This piece joins axis 4 of a 210 kg robot to axis 5. The datum is where they cross: x forward along axis 4, y along axis 5.

- x −346: reducer carrier with an 80 mm spigot and twelve M10 threads on 134 mm, three groups of four, 17° apart.
- y +57: a 0.2 mm diamond-coated friction shim, which the joint needs to hold peak torque, then the second carrier, 74 mm spigot, twelve 9 mm holes on 106 mm, three groups of four, 15° apart; 12 mm dowel at x −24.5, z 42.4.
- y −50: an 8 mm seal, with a 65 × 7 mm bearing behind it; a gauge block at x −102 on two M5, 28 mm apart.
- Inside: two 72 × 19 mm bearings from x −338 and −69. Oiled bevel gears, 34 mm in radius, meet at the datum. A pressed-in sealing cap, 72 × 7 mm, closes the front from x 41.

A forked housing swings ±125° around it. Its cheeks stand at y −53 and +60, its hollow is 64 mm in radius, and the first 130 mm of neck must stay within 45 mm above and below axis 4. Peak torque is 2,800 N m. We need 1,500 yearly.

The fork leaves room only for a slim neck with its shafts inside, so I make it a hollow beam: a cored sand casting in A356, machined from four sides. Aluminium keeps weight off the arm's end.

The neck is 98 mm wide and 86 high near the head, with a 62 mm cored bore. Its weakest section is at the front bearing, where the bore opens to 72. Counted as an ellipse, it sees about 69 MPa at 2,800 N m, which heat-treated A356 carries.

The head has a 62 mm radius, 2 mm inside the fork's hollow. I bore it open to the front, so the shafts go in with their bevel gears fitted. At the rear a flange 180 mm across and 32 thick takes the M10 screws from the front, with a turned recess for their heads. The second carrier gets M8 threads. Two M12 ports at x −140 fill and drain the gear room. The round ends rise to a ridge for draft, and machining removes it.

The model, in FreeCAD:

```python
"""Wrist body."""

import math
import FreeCAD as App
import Part
from FreeCAD import Vector

UP = Vector(0, 0, 1)
FRONT = Vector(1, 0, 0)
BACK = Vector(-1, 0, 0)
FAR = Vector(0, 1, 0)
NEAR = Vector(0, -1, 0)


def facing(way, at=(0, 0, 0)):
    """The plane through a point whose normal points that way."""
    x = FAR if abs(way.x) > 0.7 else FRONT
    return App.Placement(Vector(*at), App.Rotation(x, way.cross(x), way, "ZXY"))


def polar(r, angle):
    return r * math.cos(math.radians(angle)), r * math.sin(math.radians(angle))


def out_holes(circle, group, step):
    return [polar(circle / 2, pillar + step * (k - (group - 1) / 2)) for pillar in (60, 180, 300) for k in range(group)]


STOCK = 3
DRAFT = 1.5
LEAD = 0.8
CENTRE = [(0, 0)]
A4_LENGTH, A4_PILOT, A5_PILOT = 41, 80, 74
A4_HOLES, A5_HOLES = out_holes(134, 4, 17), out_holes(106, 4, 15)
A5_DOWEL_AT = [polar(49, 120)]
A5_DOWEL = (12, 26, 15)
GAUGE_HOLES = [(0, -14), (0, 14)]
A4_X = -387
NECK_X, HEAD_R, HEAD_FRONT, HEAD_NEAR, HEAD_FAR, TRUNNION_SEAT = A4_X + A4_LENGTH, 62, 49, -50, 57, 15
NECK = [(-330, 53, 53, 2.1), (-270, 52, 51, 2.6), (-180, 50, 46, 3), (-110, 49, 43, 3), (-20, 49, 43, 3)]  # x, half width, half height, fullness
FRONT_BEARING_X, REAR_BEARING_X = -50 - 19, NECK_X + 8
A5_GAUGE = facing(NEAR, (-102, HEAD_NEAR, 0))
NECK_PORTS = [facing(NEAR, (-140, -47, 0)), facing(FAR, (-140, 47, 0))]  # filler and drain of the bevel gears' room
NECK_FLANGE, HEAD_SEAT = 32, (57, 16)  # the face for the screws' heads: inner radius, room above it


def spun(profile, on):
    """The solid that a profile (r, z) sweeps about the plane's normal."""
    points = [Vector(r, 0, z) for r, z in profile]
    face = Part.Face(Part.makePolygon(points + points[:1]))
    return face.revolve(Vector(0, 0, 0), Vector(0, 0, 1), 360).transformed(on.toMatrix())


def roofed(radius, low, high, axis):
    """A cylinder that lies along the parting: its flat ends rise to a ridge there, for draft."""
    r = radius + 1
    rise = r * math.tan(math.radians(1.1))
    side = UP.cross(axis)
    outline = [(-r, low), (0, low - rise), (r, low), (r, high), (0, high + rise), (-r, high)]
    points = [UP * u + axis * v - side * r for u, v in outline]
    prism = Part.Face(Part.makePolygon(points + points[:1])).extrude(side * (2 * r))
    return Part.makeCylinder(radius, high - low + 2 * (rise + 1), axis * (low - rise - 1), axis).common(prism)


def swept(on, size, h, fit=False):
    """The room that a cut of a diameter clears; a fit has a lead-in."""
    r = size / 2
    if fit:
        return spun([(0, 0), (r, 0), (r, h - LEAD), (r + LEAD + 0.2, h + 0.2), (0, h + 0.2)], on)
    return spun([(0, 0), (r, 0), (r, h), (0, h)], on)


def drill(on, at, d, depth, kind="drill", pitch=0):
    """The bits for a pattern of holes; kind: drill, tap or ream."""
    steps = [(d, depth)]
    if kind == "tap":
        steps.append((d - pitch, depth + 2 * pitch))
    elif kind == "ream":
        steps.append((d - 0.2, depth + 1.5))
    profile, top = [(0, 0.5)], 0.5
    for size, z in steps:
        profile += [(size / 2, top), (size / 2, -z)]
        top = -z
    profile.append((0, top - 0.3 * steps[-1][0]))
    return [spun(profile, on * App.Placement(Vector(x, y, 0), App.Rotation())) for x, y in at]


def spline(points, start, end):
    """The cubic through points at the parameters 0, 1, 2..., with these exact derivatives at its ends."""
    n = len(points) - 1
    poles, ratios = [points[0] + start * (1 / 3)], [0]
    for i in range(1, n):
        before, after = 3 if i == 1 else 2, 3 if i == n - 1 else 2
        pivot = 12 - before - after - before * ratios[-1]
        poles.append((points[i] * 12 - poles[-1] * before) * (1 / pivot))
        ratios.append(after / pivot)
    poles.append(points[-1] - end * (1 / 3))
    for i in range(n - 1, 0, -1):
        poles[i] = poles[i] - poles[i + 1] * ratios[i]
    curve = Part.BSplineCurve()
    curve.buildFromPolesMultsKnots([points[0], *poles, points[-1]], [4] + [1] * (n - 1) + [4], [float(k) for k in range(n + 1)], False, 3)
    return curve


def section(x, half, high, power, slope):
    """The outline across X at x; both halves lean in from the middle by slope."""
    lean = min(slope * high, 0.6 * half)
    fine = []
    for k in range(401):
        t = k * math.pi / 400
        rise = abs(math.sin(t)) ** (2 / power) if 0 < k < 400 else 0
        fine.append(((half - lean * rise) * math.copysign(abs(math.cos(t)) ** (2 / power), math.cos(t)), high * rise))
    run = [0]
    for a, b in zip(fine, fine[1:]):
        run.append(run[-1] + math.dist(a, b))
    spots, i = [fine[0]], 0
    for k in range(1, 16):
        s = run[-1] * k / 16
        while run[i + 1] <= s:
            i += 1
        f = (s - run[i]) / (run[i + 1] - run[i])
        spots.append(tuple(a + (b - a) * f for a, b in zip(fine[i], fine[i + 1])))
    spots.append(fine[-1])
    edges = []
    for way in (1, -1):
        start, end = (Vector(0, -lean, w * high).normalize() * (run[-1] / 16) for w in (way, -way))
        edges.append(spline([Vector(x, y, way * z) for y, z in spots], start, end).toShape())
    return Part.Wire(edges)


def even(rows, count):
    """Rows at even steps, on curves that pass through the given ones and never overshoot them."""
    steps = [math.hypot(b[0] - a[0], max(abs(b[1] - a[1]), abs(b[2] - a[2]))) for a, b in zip(rows, rows[1:])]
    rates = [[(v - u) / h for u, v in zip(a, b)] for a, b, h in zip(rows, rows[1:], steps)]
    slopes = [rates[0], *([2 * p * q / (p + q) if p * q > 0 else 0 for p, q in zip(a, b)] for a, b in zip(rates, rates[1:])), rates[-1]]
    out = []
    for i in range(count):
        s, k = i * sum(steps) / (count - 1), 0
        while k < len(steps) - 1 and s > steps[k]:
            s, k = s - steps[k], k + 1
        t, h = s / steps[k], steps[k]
        out.append([(1 + 2 * t) * (1 - t) ** 2 * a + t * (1 - t) ** 2 * h * p + t * t * (3 - 2 * t) * b + t * t * (t - 1) * h * q
                    for a, b, p, q in zip(rows[k], rows[k + 1], slopes[k], slopes[k + 1])])
    return out


def body(rows, count):
    """A smooth solid along X through rows (x, half width, half height, fullness)."""
    slope = math.tan(math.radians(DRAFT))
    return Part.makeLoft([section(*r, slope) for r in even(rows, count)], True, False, False, 8)


def wrist_body_skin():
    neck = body(NECK, 10)
    flange = roofed(90, NECK_X - STOCK, NECK_X + NECK_FLANGE + 2, FRONT)
    cone = Part.makeCone(60, 46, 34, Vector(NECK_X + 30, 0, 0), FRONT)
    head = roofed(HEAD_R, HEAD_NEAR - STOCK, HEAD_FAR + STOCK, FAR)
    # the gauge block's pad
    x, top = A5_GAUGE.Base.x, 11 - 22 * math.tan(math.radians(DRAFT))
    outline = [(-top, -22), (top, -22), (11, 0), (top, 22), (-top, 22), (-11, 0), (-top, -22)]
    pad = Part.Face(Part.makePolygon([Vector(x + u, HEAD_NEAR, z) for u, z in outline])).extrude(Vector(0, 15, 0))
    return neck.multiFuse([flange, cone, head, pad]).removeSplitter()


def wrist_body_room():
    along = spun([(0, NECK_X - 52), (33, NECK_X - 50), (33, NECK_X + 24), (31, NECK_X + 26), (31, FRONT_BEARING_X + 1), (33, FRONT_BEARING_X + 3), (33, 110), (0, 112)], facing(FRONT))
    across = spun([(0, -92), (29, -90), (29, 22), (34, 24), (34, 100), (0, 102)], facing(FAR))
    return along.fuse(across).removeSplitter()


part = wrist_body_skin().cut(wrist_body_room())

# Faces first, then the seats.
part = part.cut([
    swept(facing(BACK, (NECK_X, 0, 0)), 190, 8),
    swept(facing(FRONT, (HEAD_FRONT, 0, 0)), 150, 18),
    swept(facing(FAR, (0, HEAD_FAR, 0)), 130, 6),
    swept(facing(NEAR, (0, HEAD_NEAR, 0)), 130, 6),
    *(swept(port, 22, 4) for port in NECK_PORTS),
])
part = part.cut([
    swept(facing(BACK, (NECK_X + 5, 0, 0)), A4_PILOT, 5, True),
    swept(facing(BACK, (REAR_BEARING_X + 19, 0, 0)), 72, 22, True),
    swept(facing(FRONT, (FRONT_BEARING_X, 0, 0)), 72, HEAD_FRONT - FRONT_BEARING_X, True),
    swept(facing(FAR, (0, 22, 0)), A5_PILOT, HEAD_FAR - 22, True),
    swept(facing(NEAR, (0, HEAD_NEAR + TRUNNION_SEAT, 0)), 65, TRUNNION_SEAT, True),
])
inner, room = HEAD_SEAT
part = part.cut(spun([(inner, NECK_FLANGE), (95, NECK_FLANGE), (95, NECK_FLANGE + room), (inner, NECK_FLANGE + room)], facing(FRONT, (NECK_X, 0, 0))))
part = part.removeSplitter()

bits = drill(facing(BACK, (NECK_X, 0, 0)), A4_HOLES, 11, NECK_FLANGE + 2)
bits += drill(facing(FAR, (0, HEAD_FAR, 0)), A5_HOLES, 8, 16, "tap", 1.25)
bits += drill(facing(FAR, (0, HEAD_FAR, 0)), [(x, -z) for x, z in A5_DOWEL_AT], A5_DOWEL[0], A5_DOWEL[2] + 1, "ream")
bits += drill(A5_GAUGE, GAUGE_HOLES, 5, 12, "tap", 0.8)
for port in NECK_PORTS:
    bits += drill(port, CENTRE, 12, 21, "tap", 1.5)

result = part.cut(bits)
Part.show(result)
```
